On the outlet of a small water valve, this part drives a sealing ring onto the supply tube. Heights are from the outlet's end face, upward positive.

- Outlet: 9/16-24 thread from 0 down to -6.8 mm, first 0.8 mm chamfered. The valve's barrel is at -8.4.
- Ring: 11.7 mm across the middle, 10.2 mm at both ends, tapering at 15 degrees. Finger tight, it stands from -1.4 to 4.9 mm. It must be pushed down and squeezed inward at its upper end.
- Tube: 9.53 mm, passing straight through.

A fitter tightens it with a spanner by up to two turns past finger tight. Nothing may stand higher than 11 mm. At proof pressure the water lifts the ring with about 190 N. The ring keeps the water away from this part, but the room is damp and it shows. Make 500,000 a year.

The part stays dry, so free-cutting C360 brass will do. It is turned, bored, threaded and parted from 5/8 in hexagon bar in one set-up, then chromed. The hexagon is 15.88 mm across flats, which leaves 0.8 mm of wall over the thread.

Inside, a cone at 30 degrees to the axis narrows from 11.8 to 9.7 mm. It is steeper than the ring's 15 degrees, so it catches the ring's thin end and folds it onto the tube. The 9.7 mm hole then guides the tube.

The nut is 10.5 mm high. Finger tight, its top is at 6.4 mm and its lower end at -4.1, about three turns of full thread. Two more turns bring it down 2.1 mm. The outlet then stands 6.2 mm inside, within the 6.6 mm of thread, and 2.2 mm remains to the barrel.

Both ends are chamfered, and the corners are turned down to 17.6 mm.

The model, in CadQuery:

```python
"""Compression nut. Z = 0 is its lower end, which finger tight lies 4.1 mm below the outlet's end face; up is the same."""

from math import cos, radians, tan
import cadquery as cq

OUTLET_D = 14.29
TUBE_BORE = 9.7
MOUTH_D = 11.8
CONE = 30
NUT_AF, NUT_CORNERS, NUT_H, NUT_CHAMFER, NUT_FACE, NUT_CROWN = 15.88, 17.6, 10.5, 1.1, 15.4, 14.4
NUT_THREAD, NUT_BORE, NUT_DEPTH = 6.6, 13.2, 7.6  # thread for two turns past finger tight


def cone_depth(narrow):
    """How far inside the mouth of a compression cone this diameter lies."""
    return (MOUTH_D - narrow) / 2 / tan(radians(CONE))


NUT = [(0, NUT_FACE), (NUT_CHAMFER, NUT_CORNERS), (NUT_H - NUT_CHAMFER, NUT_CORNERS), (NUT_H, NUT_CROWN)]
NUT_CONE = [(NUT_DEPTH, NUT_BORE), (NUT_DEPTH, MOUTH_D), (NUT_DEPTH + cone_depth(TUBE_BORE), TUBE_BORE), (NUT_H, TUBE_BORE)]


def turned(outline):
    """Revolves an outline of (height, diameter) points about Z."""
    points = [(outline[0][0], 0), *outline, (outline[-1][0], 0)]
    return (
        cq.Workplane("XZ")
        .polyline([(d / 2, a) for a, d in points])
        .close()
        .revolve(360, (0, 0, 0), (0, 1, 0))
    )


nut = (
    cq.Workplane("XY")
    .polygon(6, NUT_AF / cos(radians(30)))
    .extrude(NUT_H)
    .intersect(turned(NUT))
    .cut(turned([(0, OUTLET_D), (NUT_THREAD, OUTLET_D), (NUT_THREAD, NUT_BORE), *NUT_CONE]))
)

result = nut
```
